Tempered chocolate is held at 30 to 32 °C in an open tank, and a screw-in sensor reads it through the tank's back wall. This part holds the sensor and keeps the chocolate out.
- The wall is 2 mm stainless with a 12 mm hole, its centre 29 mm above the tank's floor.
- The sensor has a 13 mm hexagon, then 8 mm of M8 thread, then a stem 6 mm in diameter and 39 mm long. It goes in from the dry side.
- It must come out with the tank full.
- On the dry side an electrics plate stands 10 to 12 mm behind the wall, with a 24 mm hole round the axis. A spanner must reach the hexagon.
- In the tank, a sloping floor passes 10.8 mm from the axis.
- Surfaces in the chocolate are wiped and washed, and must have no gaps.
- 40 a year.

The sensor has to come out of a full tank, so it sits in a closed tube and never touches chocolate. I turn the pocket in one piece from stainless 304 bar and weld it into the wall all round, which leaves no joint to leak and no gap to clean.

The 12 mm body fills the wall's hole and reaches 38 mm into the chocolate. Its bore is 6.2 mm, only 0.1 mm round the stem, because a wider air gap would slow the reading. The bore ends 2 mm beyond the stem's tip, so the hexagon seats before the tip touches. The end in the tank is rounded by 3 mm for wiping.

Behind the wall a 16 mm head gives a shoulder against the sheet and room for the M8 thread. It is 14 mm long, so the hexagon seats 2 mm behind the electrics plate, where a spanner can turn it.

CAD program (CadQuery, mm):

```python
"""Probe pocket."""

import cadquery as cq

POCKET_BORE = 6.2
POCKET_DEPTH = 35
POCKET_HEAD = (16, 14)

head, back = POCKET_HEAD

pocket = (
    cq.Workplane("XY", origin=(0, 0, -back))
    .circle(head / 2)
    .extrude(back)
    .faces(">Z")
    .workplane()
    .circle(12 / 2)
    .extrude(POCKET_DEPTH + 5)
    .faces(">Z")
    .edges()
    .fillet(3)
    .faces("<Z")
    .workplane()
    .hole(8, back)
)

# Drilled hole that ends in the drill's point
drill = (
    cq.Workplane("XZ")
    .polyline([
        (0, 0),
        (POCKET_BORE / 2, 0),
        (POCKET_BORE / 2, POCKET_DEPTH),
        (0, POCKET_DEPTH + 0.3 * POCKET_BORE),
    ])
    .close()
    .revolve(360, (0, 0), (0, 1))
)

result = pocket.cut(drill)
```
